A welding robot keeps its position count on two lithium cells while the power is off. This lid closes the battery opening in the top of its iron connector box and carries the cells.

Requirements, measured from the centre of the opening:
- The opening is 76 × 186 mm, in a flat machined land of 110 × 222 mm.
- The land has four M5 threads at ±46, ±102 mm.
- Two cells, 26 mm in diameter, 50 mm long and 55 g each, lie side by side under a clamp. Its M4 screws are 76 mm apart.
- A 60 × 50 mm circuit board hangs beside them on M3 screws, on a 52 × 42 mm pattern.
- Cells and board come out together with the lid.
- Splash and dust protection to IP54; 400 a year.

Everything the lid carries weighs little, so a flat blank of 2 mm DC01 does, laser-cut, tumbled and powder-coated. No bends are needed, because the land supports the whole rim.

At 108 × 220 mm it stays just inside the land and overlaps the opening by 16 mm at the sides and 17 mm at the ends. That leaves a broad face for sealing compound, with the M5 holes in the middle of it.

The cells go in one half and the board in the other. The clamp's two holes lie on the centre line at -83 and -7 mm, and the board's four are centred at +48 mm. All are plain clearance holes. Screws pass through from above and take nuts inside, so thin sheet needs no threads, and the fitter wires the set on the bench. These six holes open into the box, and a bare screw head would let splashes through, so sealing compound goes under each of the six heads as well as under the rim.

CAD program (build123d, mm):

```python
"""Battery lid."""

import math
from build123d import *

CLEAR = {3: 3.4, 4: 4.5, 5: 5.5, 6: 6.6, 8: 9, 10: 11, 16: 18}  # holes for screws


def grid(width, height, u=0, v=0):
    return [(u + i * width / 2, v + j * height / 2) for i, j in ((-1, -1), (1, -1), (1, 1), (-1, 1))]


LID_SIZE = (108, 220)
LID_SCREWS = grid(92, 204)
SHEET_T = 2
CELL_SPOT = -45
CLAMP_SCREWS = 76
BOARD_SPOT = 48
BOARD_SCREWS = grid(52, 42)


def outline(corners):
    """A face through corners (u, v, radius)."""
    edges, ends = [], []
    for (a, b, c) in zip(corners[-1:] + corners[:-1], corners, corners[1:] + corners[:1]):
        p, radius = Vector(*b[:2]), b[2]
        back, on = (Vector(*a[:2]) - p).normalized(), (Vector(*c[:2]) - p).normalized()
        half = math.radians(back.get_angle(on)) / 2
        ends.append((p + back * radius / math.tan(half), p + on * radius / math.tan(half), p + (back + on).normalized() * (radius / math.sin(half) - radius)))
    for (start, end, middle), following in zip(ends, ends[1:] + ends[:1]):
        if (start - end).length > 1e-6:
            edges.append(Edge.make_three_point_arc(start, middle, end))
        if (following[0] - end).length > 1e-6:
            edges.append(Edge.make_line(end, following[0]))
    return Face(Wire(edges))


def box(width, height, radius, u=0, v=0):
    return [(*corner, radius) for corner in grid(width, height, u, v)]


def prism(plane, corners, z0, z1):
    return Solid.extrude(plane.offset(z0) * outline(corners), plane.z_dir * (z1 - z0))


def rod(plane, diameter, z0, z1, spot=(0, 0)):
    return Solid.make_cylinder(diameter / 2, abs(z1 - z0), Plane(plane.from_local_coords((*spot, min(z0, z1))), x_dir=plane.x_dir, z_dir=plane.z_dir))


def cut(*solids):
    add(list(solids), mode=Mode.SUBTRACT)


def holes(plane, diameter, z0, z1, spots=((0, 0),)):
    cut(*[rod(plane, diameter, z0, z1, spot) for spot in spots])


CLAMP_SPOTS = [(0, CELL_SPOT - CLAMP_SCREWS / 2), (0, CELL_SPOT + CLAMP_SCREWS / 2)]
BOARD_SPOTS = [(u, BOARD_SPOT + v) for u, v in BOARD_SCREWS]

with BuildPart() as lid:
    add(prism(Plane.XY, box(*LID_SIZE, 8), 0, SHEET_T))
    holes(Plane.XY, CLEAR[5], 0, SHEET_T, LID_SCREWS)
    holes(Plane.XY, CLEAR[4], 0, SHEET_T, CLAMP_SPOTS)
    holes(Plane.XY, CLEAR[3], 0, SHEET_T, BOARD_SPOTS)

result = lid.part
```
